Reaching forward over the baths of a slide stainer, a cantilever carries the column that lifts the slide racks. Taking its rear end and underside as datum, a carriage supports it from below over the first 90.5 mm, with M5 screws at 8 and 85 mm and two squaring pins against its right side; a 427 mm guide rail lies on its left side from 128.5 to 555.5 mm, centred 14.5 mm up, with M3 screws every 75 mm from 192 mm and end stops at 133.5 and 550.5 mm; a belt idler stands on top at 540 mm; a home sensor at 136 mm and an energy chain at 332 mm sit on the right; and a cover hangs below at 109 and 551 mm. The worst load is 20 N at 524 mm, 1 mm of sag there does no harm, the room is 35 mm high and 20 mm wide, solvent vapour surrounds it, and we need 200 a year.

Stiffness over a free length of 433 mm sets the section. A solid bar of 6061, 15.9 mm wide and 25.4 mm high, sags 20 x 433³ / (3 x 69,000 x 21,700) = 0.36 mm under the load. Laid flat, the same bar would sag 0.93 mm and leave almost nothing for its own weight. Stress is only 20 x 433 x 12.7 / 21,700 = 5 MPa.

Solid bar also gives every neighbour a thread wherever it needs one, without nuts or inserts. The tall left side takes the guide rail, the top the idler, the right side the sensor and chain, and the underside the carriage and cover. The two M5 threads that hold the beam are about 12 mm deep, with 5.4 mm of metal on either side.

The length is 557 mm, which carries the rail to its front end with 1.5 mm to spare. The bar is sawn to length, drilled and tapped, with no milling of its faces, then anodised against the vapour.

The model, in build123d:

```python
"""Y beam, drawn in its place in the stainer: x runs right, y to the rear and z up from the cabinet's front left corner on the bench.

Its rear end, from which the brief measures forward, is at y = 606, and its underside at z = 280.
"""

from math import cos, radians, sin
from build123d import *

W, D, H = 1200, 620, 600
T = 1.52
LIGHT = 0.91
STOUT = 1.9
HEAVY = 3.04
BASE = 60
CREASE = 255
LEAN = 12
LEFT, RIGHT, BACK = 55, 898, 510  # chamber faces
MID, DECK, REAR = (LEFT + RIGHT) / 2, BASE + LIGHT, D - T
RIBS = (127, 330, 620, 834, 1135)
SIDE_SCREWS = [(351, 443), (98, 413), (25, 306), (127, 133), (274, 133), (476, 133)]
CONSOLE_X = 1049
STRIP_UP = 58
WINDOW_LOW = 281
WINDOW_END = 395
BEAD_W, BEAD_HOLES = 18, [(175 * k, 0) for k in range(-2, 3)]  # strips that clamp the pane's front and rear edges
HOOD_AXIS = (440, H + 2.5)
DOOR_AXIS = (2.5, BASE + 2.5)
FILTER_X = 522
FILTER_Z = 494.5
BOX_BACK = 590
FANS = (420, 624)
FILTER_EARS = 249
GASKET_GAP = 2
SPACER, LEDGE_LOW, LEDGE_TOP = 19, 483, 543
CORNER_TAB = (119, 329)
LEDGE_W = SPACER + T
PITCH_X, PITCH_Y = 98, 120
COLS, ROWS = [150 + PITCH_X * i for i in range(7)], [84 + PITCH_Y * j for j in range(4)]
SHELF = 113
PEG_OFF = 40
PEG_Z = 98.5
DRAWERS = (COLS[1], COLS[5])
RUNNER_OFF = 162
RUNNER_Y = 25
RUNNER_L = 250
BED = 22
MAIN_TOP = 103
MAIN_H = 19.05
FEED = (591, MAIN_TOP - MAIN_H / 2)
HEATER = (199, 102)
WATER = (775, FEED[1])
AX = COLS[5]
AY = ROWS[0]
X_RANGE, Y_RANGE, Z_RANGE = (-492, 110), (-2, 362), (-108, 17)
SPINE, BEAM_LOW, BEAM_W, BEAM_H, Y_RAIL_Z = AX + 76, 280, 15.875, 25.4, 294.5
SPINE_IN, BEAM_TOP = SPINE + HEAVY, BEAM_LOW + BEAM_H
BEAM_X = SPINE_IN + 13
SLED_T, SLED_X, SLED_BACK, TUBE, X_RAIL_Y = 9.53, AX + 132, 606, 50.8, 545
TUBE_TOP = BEAM_LOW - SLED_T - 28
PULLEY_R = 6.37
BELT_T = 1.38
BELT_UP = 17.5
IDLER_UP = 11.15
JAW = 12.7
BELT_OFF = JAW + BELT_T / 2 + PULLEY_R
XB_Y, XB_Z, X_IDLER, X_MOTOR = SLED_BACK - BELT_OFF, TUBE_TOP + BELT_UP, 200, 985
YB_X, YB_Z, Y_IDLER, Y_MOTOR = SPINE_IN + BELT_OFF, BEAM_TOP + IDLER_UP, 66, 586
COLUMN_TOP = 512
SCREW_X = AX + 97
Z_BLOCK = 421
NUT_Z = 445
HOOK_HALF = 11
FOOT_Z = 274.5
MOTOR_Z, PILLAR, SENSE = COLUMN_TOP - T - 34, 35, 1  # SENSE: gap from a home sensor to its flag
CHAIN_GAP = 0.5
Y_CHAIN_X = BEAM_X + BEAM_W + CHAIN_GAP + 5
GUIDES = {"X": (15, 15, 34, 61, 28, 4.3, 26, 26), "Y": (12, 8, 27, 45, 13, 3, 20, 20), "Z": (9, 6.5, 20, 29, 10, 2, 10, 15)}
BUFFERS = {"X": (12, 5.2, 4), "Y": (8, 3.2, 3), "Z": (8, 3.2, 3)}  # diameter, bore, height
BOARD_Y, BOARD_Z, BOARD_L, BOARD_H, STANDOFF = 300, 370, 170, 110, 8
PSU_X = 1060
PSU_Y = 300
PSU_SPACER = 12
PSU_T = 3.42
INLET = (1110, 105)
LAN = (1050, 105)
EARTH = (1155, 105)
PSU_Z = BASE + PSU_SPACER + PSU_T
LANE = 590
CHAIN_Z = 193.5
X, Y, Z = Vector(1, 0, 0), Vector(0, 1, 0), Vector(0, 0, 1)
CUT = Mode.SUBTRACT
SLOPE = Plane((0, 0, CREASE), X, (0, -cos(radians(LEAN)), sin(radians(LEAN))))
SIDES = ((LEFT, X), (RIGHT, -X))


def aim(at, way, across=None):
    return Location(Plane(at, x_dir=across, z_dir=way))


def grid(xs, ys, zs):
    many = lambda v: v if isinstance(v, (list, tuple)) else [v]
    return [Vector(x, y, z) for x in many(xs) for y in many(ys) for z in many(zs)]


def both(middle, half):
    return middle - half, middle + half


STANDS = [Pos(x - 19, BACK + T, BASE) for x in (RIBS[0], RIBS[3])]
BEDS = [Pos(x, RUNNER_Y, DECK) for c in DRAWERS for x in both(c, RUNNER_OFF)]
RUNNERS = [Pos(0, 0, BED) * p for p in BEDS]
CARRIERS = [Pos(MID, y, SHELF) for y in ROWS[1:3]]
BEADS = [SLOPE.location * Pos(MID, (WINDOW_LOW - BEAD_W / 2 - CREASE) / cos(radians(LEAN))) * Rot(180, 0, 0), Pos(MID, WINDOW_END + BEAD_W / 2, H) * Rot(180, 0, 0)]
LEDGES = [aim((x, 304, (LEDGE_LOW + LEDGE_TOP) / 2), Z, way) for x, way in SIDES]
CATCHES = [aim((x, 16 + T, 216), Z * way.X, way) for x, way in SIDES]
HINGES = [Pos(x, *DOOR_AXIS) for x in (270, 760)] + [Pos(x, *HOOD_AXIS) for x in both(MID, 346)]
LEAVES = HINGES[:2] + [p * Rot(180, 0, 0) for p in HINGES[2:]]
MOTORS = [aim((X_MOTOR, XB_Y, TUBE_TOP), Z, -Y), aim((YB_X, Y_MOTOR, YB_Z + BELT_UP), -Z, X)]
IDLERS = [Pos(X_IDLER, XB_Y, XB_Z - IDLER_UP), Pos(YB_X, Y_IDLER, BEAM_TOP)]
JAWS = [aim((SLED_X, SLED_BACK, XB_Z), -Y, X), aim((SPINE_IN, AY + 10, YB_Z), X, Y)]
PILLARS = [aim((SPINE_IN, AY + 21, z), X) for z in (345, 400)]
SENSORS = [aim((SLED_X + X_RANGE[1] + 9, X_RAIL_Y + TUBE / 2, CHAIN_Z + SENSE + 4), Y, X),
           aim((BEAM_X + BEAM_W, AY + Y_RANGE[1] + 18, FOOT_Z + HEAVY + SENSE + 4), X, Y),
           aim((SCREW_X - 1, AY + HOOK_HALF + HEAVY + SENSE + 4, MOTOR_Z - HEAVY), -Z, -X)]
EARTHS = {"Service plate-1": (aim((EARTH[0], REAR, EARTH[1]), -Y), T), "Plinth-1": (aim((1085, 470, BASE - STOUT), Z), STOUT),
          "Right frame-1": (aim((W - T, 200, 105), -X), T)}  # studs, and the sheet that each is pressed into
FAN_PLACES = [aim((x, BOX_BACK, FILTER_Z), Y, X) for x in FANS]
BOARD = aim((RIGHT + T + STANDOFF - T, BOARD_Y, BOARD_Z), X, Y)
BOARD_HOLES = [(x, y) for x in (0, *both(0, BOARD_L / 2 - 5)) for y in both(0, BOARD_H / 2 - 5)]
LIGHT_BOARD = SLOPE.location * Pos(CONSOLE_X, STRIP_UP, -STANDOFF - 1.6)
LIGHT_HOLES = [(x, 24) for x in (-105, 0, 105)]
RAILS = {"X": aim((SLED_X, X_RAIL_Y, TUBE_TOP), Z, X), "Y": aim((BEAM_X, AY, Y_RAIL_Z), -X, Y), "Z": aim((SPINE, AY, Z_BLOCK), -X, Z)}
RAIL_ENDS = {k: (r[0] - (GUIDES[k][3] + BUFFERS[k][0]) / 2, r[1] + (GUIDES[k][3] + BUFFERS[k][0]) / 2) for k, r in zip("XYZ", (X_RANGE, Y_RANGE, Z_RANGE))}


def on(places, *points):
    return [(p * Pos(*point)).position for p in places for point in points]


def rail_screws(k, first, pitch, count, seat):
    """Rails come with holes every 60 (HGH15), 25 (MGN12) or 20 mm (MGN9), and are cut so that the end stops stand clear of these."""
    return on([RAILS[k]], *[(first + pitch * i, 0, seat) for i in range(count)])


def stop_screws(k):
    return on([RAILS[k]], *[(s, 0, GUIDES[k][1] + BUFFERS[k][2]) for s in RAIL_ENDS[k]])


def block_screws(k, plate):
    top, _, along, across = GUIDES[k][4:]
    return on([RAILS[k]], *[(x, y, top + plate) for x in both(0, along / 2) for y in both(0, across / 2)])


SCREWS = {
    "beds": ("B4x8", Z, on(RUNNERS, (0, 14, 1.2), (0, RUNNER_L - 20, 1.2)), ["Runner"], "Runner bed"),
    "wall feet": ("B4x8", Z, grid((LEFT - 12, RIGHT + 12), (70, 270, 470), BASE + T) + grid((300, 500, 700), BACK + 12, BASE + T),
                  ["Left wall", "Right wall", "Back wall"], "Plinth"),
    "left corner": ("B3x6", -Y, grid(LEFT + 33, BACK, (150, 350, 420, 525)) + grid(CORNER_TAB[0], BACK, CORNER_TAB[1]), ["Back wall"], "Left wall"),
    "right corner": ("B3x6", -Y, grid(RIGHT - 12, BACK, (130, 250, 390, 570)), ["Back wall"], "Right wall"),
    "left pegs": ("C4x8", X, on(CARRIERS, *grid(LEFT + T - MID, both(0, PEG_OFF), PEG_Z - SHELF)), ["Deck end"], "Left wall"),  # the carriers hang on these heads
    "right pegs": ("C4x8", -X, on(CARRIERS, *grid(RIGHT - T - MID, both(0, PEG_OFF), PEG_Z - SHELF)), ["Deck end"], "Right wall"),
    "left ledge": ("B3x25", X, on(LEDGES[:1], *grid(LEDGE_W, (-185, 185), (-12, 12))), ["Ledge", "Spacer"], "Left wall"),
    "right ledge": ("B3x25", -X, on(LEDGES[1:], *grid(LEDGE_W, (-185, 185), (-12, 12))), ["Ledge", "Spacer"], "Right wall"),
    "hatch": ("B3x6", X, grid(LEFT + T, (110, 480), (240, 339)), ["Hatch"], "Left wall"),
    "left catch": ("B3x16", X, on(CATCHES[:1], (12, 14, 0), (12, 32, 0)), ["Catch"], "Left wall"),
    "right catch": ("B3x16", -X, on(CATCHES[1:], (12, 14, 0), (12, 32, 0)), ["Catch"], "Right wall"),
    "heater": ("B3x6", Y, grid(both(HEATER[0], 36), BACK + T + 2, HEATER[1]), ["Heater"], "Back wall"),
    "fans": ("B3x30", Y, on(FAN_PLACES, *grid(both(0, 35.75), both(0, 35.75), 25)), ["Fan"], "Filter box"),
    "filter box": ("B3x6", -Y, grid(both(FILTER_X, 296), BACK, 522) + grid(both(FILTER_X, 171), BACK, 417), ["Back wall"], "Box flange"),
    "filter": ("K4x8", -Y, grid(both(FILTER_X, FILTER_EARS), BACK - GASKET_GAP - 2, FILTER_Z), ["Filter"], "Back wall"),
    "stand feet": ("B4x12", Z, on(STANDS, (19, 20, HEAVY), (19, 48, HEAVY)), ["Stand", "Plinth"], "Plinth rib"),
    "stand fronts": ("B3x6", Y, on(STANDS, (19, HEAVY, 35), (19, HEAVY, 95)), ["Stand"], "Back wall"),
    "stand tops": ("B4x8", -Z, on(STANDS, *grid(19, (21, 46), TUBE_TOP - TUBE - BASE - HEAVY)), ["Stand"], "X beam"),
    "X rail": ("C4x16", Z, rail_screws("X", -490, 60, 11, 9.7), ["X rail"], "X beam"),
    "X buffers": ("C5x25", Z, stop_screws("X"), ["X rail", "X buffer"], "X beam"),
    "motor plate": ("B4x8", Z, grid((935, 951), both(X_RAIL_Y, 14), TUBE_TOP + HEAVY), ["Motor plate"], "X beam"),
    "idler plate": ("B4x12", Z, grid(X_IDLER, both(X_RAIL_Y, 14), XB_Z - IDLER_UP), ["Idler plate"], "X beam"),
    "X motor": ("B3x6", Z, on(MOTORS[:1], *grid(both(0, 15.5), both(0, 15.5), HEAVY)), ["Motor plate"], "Motor"),
    "X idler": ("B4x25", Z, on(IDLERS[:1], (0, 0, IDLER_UP + 4.35)), ["Idler hub"], "Idler plate"),
    "X sensor": ("B3x12", Y, on(SENSORS[:1], (6, 0, 8)), ["Home sensor"], "X beam"),
    "sled": ("C4x14", Z, block_screws("X", SLED_T), ["Sled"], "X block"),
    "beam": ("C5x20", -Z, grid(BEAM_X + BEAM_W / 2, (521, 598), BEAM_LOW - SLED_T), ["Sled"], "Y beam"),
    "motor stand": ("B4x12", Z, grid(SLED_X + 12, (576, 596), BEAM_LOW + HEAVY), ["Motor stand"], "Sled"),
    "chain bracket": ("B4x12", Y, grid(both(SLED_X - 6, 8), SLED_BACK + HEAVY, BEAM_LOW - SLED_T / 2), ["Chain bracket"], "Sled"),
    "X chain fixed": ("B3x6", Z, grid(558, LANE, BASE + 2), ["X chain"], "Plinth"),
    "X chain moving": ("B3x6", Z, grid(SLED_X - 10, LANE, CHAIN_Z + 2), ["X chain"], "Chain bracket"),
    "Y chain fixed": ("B3x6", X, grid(BEAM_X + BEAM_W + CHAIN_GAP + 1.2, AY + 190, FOOT_Z + 17), ["Y chain"], "Y beam"),
    "Y chain moving": ("B3x4", -Z, grid(Y_CHAIN_X, AY + 6, FOOT_Z - 1.2), ["Y chain"], "Spine"),
    "X clamp": ("B3x20", Y, on(JAWS[:1], (0, -5, -HEAVY), (0, 5, -HEAVY)), ["Chain bracket", "Belt jaw"], "Belt cap"),
    "Y motor": ("B3x6", -Z, on(MOTORS[1:], *grid(both(0, 15.5), both(0, 15.5), HEAVY)), ["Motor stand"], "Motor"),
    "Y rail": ("C3x10", -X, rail_screws("Y", 30, 75, 5, 3.5), ["Y rail"], "Y beam"),
    "Y buffers": ("B3x16", -X, stop_screws("Y"), ["Y rail", "Buffer"], "Y beam"),
    "Y idler": ("B4x25", Z, on(IDLERS[1:], (0, 0, IDLER_UP + 4.35)), ["Idler hub"], "Y beam"),
    "Y sensor": ("B3x12", X, on(SENSORS[1:2], (6, 0, 8)), ["Home sensor"], "Y beam"),
    "beam cover": ("B3x25", -Z, grid(BEAM_X + 10, (55, 497), BEAM_LOW - SPACER - T), ["Beam cover", "Spacer"], "Y beam"),
    "spine": ("B3x6", -X, block_screws("Y", HEAVY), ["Spine"], "Y block"),
    "Y clamp": ("B3x20", -X, on(JAWS[1:], (0, -5, -HEAVY), (0, 5, -HEAVY)), ["Spine", "Belt jaw"], "Belt cap"),
    "Z rail": ("C3x6", -X, rail_screws("Z", -95.5, 60, 3, 3), ["Z rail"], "Spine"),
    "Z buffers": ("B3x12", -X, stop_screws("Z"), ["Z rail", "Buffer"], "Spine"),
    "Z motor": ("C2.5x6", -Z, grid(both(SCREW_X, 11.5), both(AY, 11.5), MOTOR_Z - HEAVY), ["Spine"], "Z motor"),
    "Z sensor": ("B3x12", -Z, on(SENSORS[2:], (6, 0, 8)), ["Home sensor"], "Spine"),
    "Z carriage": ("B3x10", -X, block_screws("Z", 7.5), ["Z carriage"], "Z block"),
    "front finger": ("B3x10", -Y, grid(SPINE - 13.75, AY - HOOK_HALF - HEAVY, both(Z_BLOCK, 12)), ["Hook"], "Z carriage"),
    "rear finger": ("B3x10", Y, grid(SPINE - 13.75, AY + HOOK_HALF + HEAVY, both(Z_BLOCK, 12)), ["Hook"], "Z carriage"),
    "front nut": ("B3x10", -Y, grid(both(SCREW_X, 6.5), AY - HOOK_HALF - HEAVY, NUT_Z - 1), ["Hook"], "Nut block"),
    "rear nut": ("B3x10", Y, grid(both(SCREW_X, 6.5), AY + HOOK_HALF + HEAVY, NUT_Z - 1), ["Hook"], "Nut block"),
    "lead nut": ("B3x10", Z, grid(SCREW_X, both(AY, 7), NUT_Z + 9), ["Lead nut"], "Nut block"),
    "column cover": ("B3x6", X, on(PILLARS, (0, 0, PILLAR + T)), ["Column cover"], "Pillar"),
    "drawer 1": ("B3x6", Z, on(RUNNERS[:2], (0, 35, 9.5 + T), (0, 100, 9.5 + T)), ["Drawer"], "Runner slide"),
    "drawer 2": ("B3x6", Z, on(RUNNERS[2:], (0, 35, 9.5 + T), (0, 100, 9.5 + T)), ["Drawer"], "Runner slide"),
    "valve": ("B4x8", Y, grid(both(WATER[0], 24), REAR, WATER[1]), ["Valve plate"], "Valve"),
    "valve plate": ("B4x8", Z, grid(both(WATER[0], 23), REAR - 12, BASE + T), ["Valve plate"], "Plinth"),
    "inlet": ("B3x6", Y, grid(both(INLET[0], 20), REAR + 3, INLET[1]), ["Inlet"], "Service plate"),
    "lan": ("B3x6", Y, grid(both(LAN[0], 14), REAR, LAN[1]), ["Service plate"], "LAN socket"),
    "service plate": ("B4x8", Z, grid((1080, 1178), REAR - 12, BASE + T), ["Service plate"], "Plinth"),
    "supply": ("B4x6", -Z, grid(both(PSU_X, 25), both(PSU_Y, 75), PSU_Z - PSU_T), ["Supply plate"], "Supply"),  # it allows 3 of depth
    "supply plate": ("B4x20", Z, grid(PSU_X, PSU_Y - 117, PSU_Z) + grid(both(PSU_X, 40), PSU_Y + 117, PSU_Z), ["Supply plate"], "Plinth"),
    "board": ("B3x6", X, on([BOARD], *[(x, y, 1.6) for x, y in BOARD_HOLES]), ["Control board"], "Standoff"),
    "light": ("B3x6", -SLOPE.z_dir, on([LIGHT_BOARD], *LIGHT_HOLES), ["Light board"], "Standoff"),
    "top left": ("B3x6", -X, grid(LEFT - T, (460, 492), H - 12), ["Left wall"], "Top cover"),
    "top right": ("B3x6", X, grid(RIGHT + T, (460, 492), H - 12), ["Right wall"], "Top cover"),
    "top": ("B3x6", Z, grid((200, MID, 753), BACK + 12, H), ["Top cover"], "Back wall"),
    "cheek top": ("B3x6", Z, grid(LEFT - 8, (250, 480), H), ["Cheek"], "Left wall"),
    "console top": ("B3x6", Z, grid(RIGHT + 8, (250, 480), H), ["Console"], "Right wall"),
    "cheek foot": ("B3x6", -Z, grid(25, (80, 310, 540), BASE - STOUT), ["Plinth"], "Left frame"),
    "frame foot": ("B3x6", -Z, grid(W - 25, (80, 310, 540), BASE - STOUT), ["Plinth"], "Right frame"),
    "console foot": ("B3x6", -Z, grid((995, 1090), 12, BASE - STOUT), ["Plinth"], "Console"),
    "left panel": ("B3x6", -X, [Vector(0, *p) for p in SIDE_SCREWS], ["Side panel"], "Left frame"),
    "right panel": ("B3x6", X, [Vector(W, *p) for p in SIDE_SCREWS], ["Side panel"], "Right frame"),
    "rear left": ("B3x6", -X, grid(0, D - 16, (133, 417, 548)), ["Rear cover"], "Left frame"),
    "rear right": ("B3x6", X, grid(W, D - 16, (133, 417, 548)), ["Rear cover"], "Right frame"),
    "rear top": ("B3x6", Y, grid((200, MID, 753), D, H - 12), ["Rear cover"], "Top cover"),
    "door leaves": ("B3x6", -Z, on(LEAVES[:2], (-6, 9.5, 1), (6, 9.5, 1)), ["Hinge leaf"], "Door"),
    "door hinges": ("B3x6", Z, on(HINGES[:2], (-22, 9.5, -1), (22, 9.5, -1)), ["Hinge"], "Plinth"),
    "hood leaves": ("B3x6", Z, on(LEAVES[2:], (-6, 9.5, 1), (6, 9.5, 1)), ["Hinge leaf"], "Hood frame"),
    "hood hinges": ("B3x6", Z, on(HINGES[2:], (-22, 9.5, -1), (22, 9.5, -1)), ["Hinge"], "Top cover"),
    "pane": ("B3x12", Z, on(BEADS[1:], *BEAD_HOLES), ["Hood frame"], "Pane nut"),
}
CLEARANCE, PITCH = {2.5: 2.9, 3: 3.4, 4: 4.5, 5: 5.5}, {2.5: 0.45, 3: 0.5, 4: 0.7, 5: 0.8}
CLINCH = {3: (4.2, 6.3, 1.5), 4: (5.4, 7.9, 2)}  # shank, body, height
THIN = {"Plinth": STOUT, "Plinth rib": STOUT} | dict.fromkeys(("Left wall", "Right wall", "Back wall", "Runner bed", "Filter box", "Box flange", "Service plate", "Top cover",
                                                              "Left frame", "Right frame", "Console", "Door", "Hood frame"), T)


def size_of(screw):
    return [float(v) for v in screw[1:].split("x")]


def screw_holes(name, place=Location()):
    """Clearance holes, threads and clinch holes of the screws that meet this piece, and the hole for its earth stud."""
    cutters = [stud * Solid.make_cylinder(1.99, t) for copy, (stud, t) in EARTHS.items() if copy == name + "-1"]
    for screw, way, seats, passes, holder in SCREWS.values():
        d, length = size_of(screw)
        if name in passes:
            cutters += [aim(s, -way) * Solid.make_cylinder(CLEARANCE[d] / 2, length) for s in seats]
        if name == holder:
            cutters += [aim(s, -way) * Solid.make_cylinder((CLINCH[d][0] if name in THIN else d) / 2, length + 2.5 * PITCH[d]) for s in seats]
    add([place.inverse() * c for c in cutters], mode=CUT)


def block(xs, ys, zs, mode=Mode.ADD):
    add(Pos(xs[0], ys[0], zs[0]) * Solid.make_box(xs[1] - xs[0], ys[1] - ys[0], zs[1] - zs[0]), mode=mode)


with BuildPart() as p:
    block((BEAM_X, BEAM_X + BEAM_W), (49, SLED_BACK), (BEAM_LOW, BEAM_TOP))
    screw_holes("Y beam")

result = p.part
```
